A glass code disc, 30 mm across, 1 thick and with a 10 mm bore, has to turn with a motor shaft at up to 5000 rpm, and this piece joins the two. Measured from the shaft's end, the shaft offers a ground stub 7.97 across and 12 long with an M3 thread in its end, and the disc's front face must lie 1.5 mm beyond it, within a few hundredths; a shim of about 0.3 mm on the shaft's end, chosen by gauge, takes up the error. The disc is pushed up to 0.2 mm sideways to centre its tracks, then bonded. Round the stub is a fixed bore of 17 mm, and from 1 mm before the shaft's end a circuit board comes within 8.4 mm of the axis. 60,000 a year, at up to 90 °C.

The disc's seat must run square to the shaft, so I turn the piece from 6061 bar, which keeps it light as well.

A sleeve 11 mm across fits over 7.3 mm of the stub with an 8 mm bore, with 3 mm of air to the fixed bore outside. The bore ends in a floor 1.2 mm short of the disc's seat. With the 0.3 mm shim between floor and shaft, the seat lands 1.5 mm beyond the shaft's end, and a different shim corrects it. An M3 screw through a 3.2 mm hole clamps floor, shim and shaft together.

The disc lies on a flange 15 mm across and 1.5 thick. That gives a bonding band 2.5 mm wide and stays 0.9 mm clear of the circuit board. The pilot in the disc's bore is only 9.6 mm across, so the glass can move 0.2 mm every way for centring before the adhesive sets.

The model, in CadQuery:

```python
"""Disc hub.

z = 0 is the disc's seat, 1.5 beyond the shaft's end, and z points away from the shaft.
COVER_SEAM, SHAFT_END and the names in _AT are measured along the shaft from the motor's mounting face.
"""

import cadquery as cq

COVER_SEAM = 92
STUB_D = 8
SHAFT_END = 102.5
PLATFORM_H = 2
HOUSING_AT = COVER_SEAM + PLATFORM_H
HOUSING_T = 3
MOUNT_H = 4.5
DECK_AT = HOUSING_AT + MOUNT_H + HOUSING_T  # the housing's rear face
DISC_BORE = 10
DISC_SHIFT = 0.2  # so far the disc can be pushed on its hub, to centre its tracks
HUB_D, HUB_L, HUB_FLANGE_D, HUB_FLANGE_T, HUB_PILOT_H, HUB_HOLE = 11, 8.8, 15, 1.5, 1.5, 3.2
DETECTOR_BOARD_T = 0.8
DETECTOR_H = 1.2
RETICLE_T, OPTICAL_GAP = 0.3, 0.2  # the chrome sides of reticle and disc face each other; 0.14 is left when hot
DISC_AT = DECK_AT + DETECTOR_BOARD_T + DETECTOR_H + RETICLE_T + OPTICAL_GAP
SHIM_T = 0.3


def half_section(points):
    """A closed outline of (radius, z) points, to be revolved about z."""
    return cq.Workplane("XZ").polyline(points).close()


HUB_FLOOR = SHAFT_END + SHIM_T - DISC_AT
HUB_SLEEVE = [(HUB_D / 2 - 0.2, -HUB_L), (HUB_D / 2, 0.2 - HUB_L), (HUB_D / 2, -HUB_FLANGE_T), (HUB_FLANGE_D / 2, -HUB_FLANGE_T), (HUB_FLANGE_D / 2, 0)]
HUB_PILOT_R = DISC_BORE / 2 - DISC_SHIFT
HUB_PILOT = [(HUB_PILOT_R - 0.3, HUB_PILOT_H), (HUB_PILOT_R, HUB_PILOT_H - 0.3), (HUB_PILOT_R, 0)]
HUB_BORE = [(STUB_D / 2 + 0.3, -HUB_L), (STUB_D / 2, 0.3 - HUB_L), (STUB_D / 2, HUB_FLOOR), (HUB_HOLE / 2, HUB_FLOOR)]

hub = half_section([*HUB_SLEEVE, *HUB_PILOT[::-1], (HUB_HOLE / 2, HUB_PILOT_H), *HUB_BORE[::-1]]).revolve(360, (0, 0, 0), (0, 1, 0))

result = hub
```
